Thirty of these a year take up slack in the tendons of a robotic hand. Each screws into an M4 insert, 6 mm long, in a plastic bulkhead, is locked there, and holds the end of a PA66 sheath, 2 mm outside and 0.8 inside, while a 0.4 mm tendon runs through it and on to a spring that begins 12 mm behind the insert's front face, which stands 1.5 mm proud of the bulkhead. The tendon pulls with up to 90 N, and the sheath pushes back as hard; PA66 yields at 55 MPa, and the tendon may leave at a slight angle and must not be cut.

The sheath's end decides the inside. Its ring of 2 by 0.8 mm has an area of 2.64 mm², so 90 N presses it with 34 MPa, which is safe only if the whole ring bears. The seat is therefore 2.1 mm wide and 4 mm deep, and the hole in its floor is 0.8 mm, no wider than the tube's own bore.

Below the floor the hole opens to 1.5 mm, so the tendon runs free, and the mouth flares to 2.4 mm to ease its way out. Two edges meet a tendon that leaves at an angle: the lower edge of the 0.8 mm hole at once, and the one where the flare begins from about 1.7 degrees on. Left sharp, they might cut it, so both are rounded to 0.2 mm and polished. The first lies 13 mm up the bore, so a D-bit of its form cuts it after the 1.5 mm drill. A cord with fine paste, drawn through, then polishes both, and the paste is washed out. Free-cutting brass turns cleanly at these sizes and is kind to the line.

The outside is a hollow M4 screw with a round head, 7 mm across and 5 high. If the head were smooth all round, nothing would hold the screw while it is set or its lock nut is tightened. It therefore has two flats for a spanner, 5.5 mm across; they leave 1.7 mm of wall beside the sheath's seat. The shank is 14 mm long. Set 6 mm out, it can move about 2 mm each way with the insert's thread still fully engaged and room for a thin lock nut. Screwed in that far, its end stays 2 mm short of the spring.

The model, in OpenSCAD:

```openscad
/* Adjuster. A hollow M4 screw. Its head is the sheath's ferrule, with a floor as wide as the tube's wall; the tendon leaves it by a flared mouth.
z = 0 is the underside of the head, which is set 6 mm out from the insert's front face; z points toward the sheath. */

$fn = 96;

EDGE = 0.2;
SOCKET_L = 4;
SHEATH_SEAT = 2.1;
SHEATH_BORE = 0.8;
ADJUSTER_HEAD = 7;
ADJUSTER_FLATS = 5.5;  // across the head, for a spanner
ADJUSTER_HEAD_L = 5;
ADJUSTER_L = 14;
ADJUSTER_BORE = 1.5;
ADJUSTER_FLARE = 2.4;
ADJUSTER_FLOOR = 2;
ADJUSTER_ROUND = 0.2;  // of the edges that the tendon bends over; polished

r = ADJUSTER_HEAD / 2;
top = ADJUSTER_HEAD_L;
flare = (ADJUSTER_FLARE - ADJUSTER_BORE) / 2 / tan(30);
floor = top - SOCKET_L;

function drill_point(d) = [d / 2, floor - ADJUSTER_FLOOR - d / 2 / tan(59)];

// A rounded corner where the bore's wall, going down, turns outward by an angle.
function bend(corner, angle, steps = 12) =
    let (centre = corner + ADJUSTER_ROUND * [1, tan(angle / 2)])
    [for (i = [0:steps])
        let (a = 180 + angle * i / steps)
        centre + ADJUSTER_ROUND * [cos(a), sin(a)]];

module section() {
    polygon(concat(
        bend([ADJUSTER_BORE / 2, flare - ADJUSTER_L], 30),  // where the flare begins
        [
            [ADJUSTER_FLARE / 2, -ADJUSTER_L],
            [1.5, -ADJUSTER_L],
            [2, 0.5 - ADJUSTER_L],
            [2, 0],
            [r - EDGE, 0],
            [r, EDGE],
            [r, top - EDGE],
            [r - EDGE, top],
            [SHEATH_SEAT / 2, top],
            [SHEATH_SEAT / 2, floor],
            [SHEATH_BORE / 2, floor]
        ],
        bend(drill_point(SHEATH_BORE), 59),  // the hole's lower edge
        [drill_point(ADJUSTER_BORE)]
    ));
}

module adjuster() {
    intersection() {
        rotate_extrude() section();
        cube([ADJUSTER_FLATS, 2 * ADJUSTER_HEAD, 3 * ADJUSTER_L], center = true);  // the flats; the shank is narrower
    }
}

adjuster();
```
